We need a carrier for the control box in the survey boat's rear cabin, so that box and carrier drop in as one through the hatch and come out again for service. The opening is 220 mm long and 316 wide.

Datum is the box's centre, x along the boat. The box is 140 × 200 mm, weighs about 2 kg and has four M4 threads in its underside at x ±30, y ±86. It rests on two rails, 20 mm high and 96 mm long, centred at y ±120, each with M6 threads at x ±38. The rails are glued in, so their threads may be off by half a millimetre. The M6 screws must be reachable from above with the box in place. Knocks reach 3 g; the air is damp. Quantity: 150 a year.

Since the rails lie outside the box, a flat plate is enough: no bends, just a laser cut from 3 mm 5052 sheet, then anodised.

It measures 100 × 264 mm and passes the hatch flat. The box is fixed first, from below, with 4.5 mm holes on 60 × 172 mm; the rails' height leaves room for those heads. The holes for the rails, 76 × 240 mm apart, lie 20 mm outside the box's sides, where a key reaches them. They are 7.5 mm wide for M6, so glued rails may be 0.75 mm off.

At 3 g the box weighs 60 N, 30 N a side, 34 mm from the rail's screws. That gives 1,020 N mm, which is little, so a window of 64 × 140 mm takes out some 70 g. Even if the two 18 mm strips beside it carry all of that on their 54 mm³, they see only 19 MPa.

CAD program (OpenSCAD, mm):

```openscad
// Control seat.

$fn = 96;

clear_4 = 4.5;
bar_holes = 76;
rail_y = 120;
box_seat = [100, 264, 3];
box_feet = [60, 172];
eps = 0.01;

module rounded_rectangle(size, r) {
    offset(r)
        square([size[0] - 2 * r, size[1] - 2 * r], center = true);
}

module grid_holes(spacing, d) {
    for (x = [-1, 1], y = [-1, 1])
        translate([x * spacing[0] / 2, y * spacing[1] / 2])
            circle(d = d);
}

linear_extrude(box_seat[2])
    difference() {
        rounded_rectangle([box_seat[0], box_seat[1]], 8);
        rounded_rectangle([box_seat[0] - 36, box_feet[1] - 32], 12);
        grid_holes(box_feet, clear_4);
        grid_holes([bar_holes, 2 * rail_y], 7.5);
    }
```
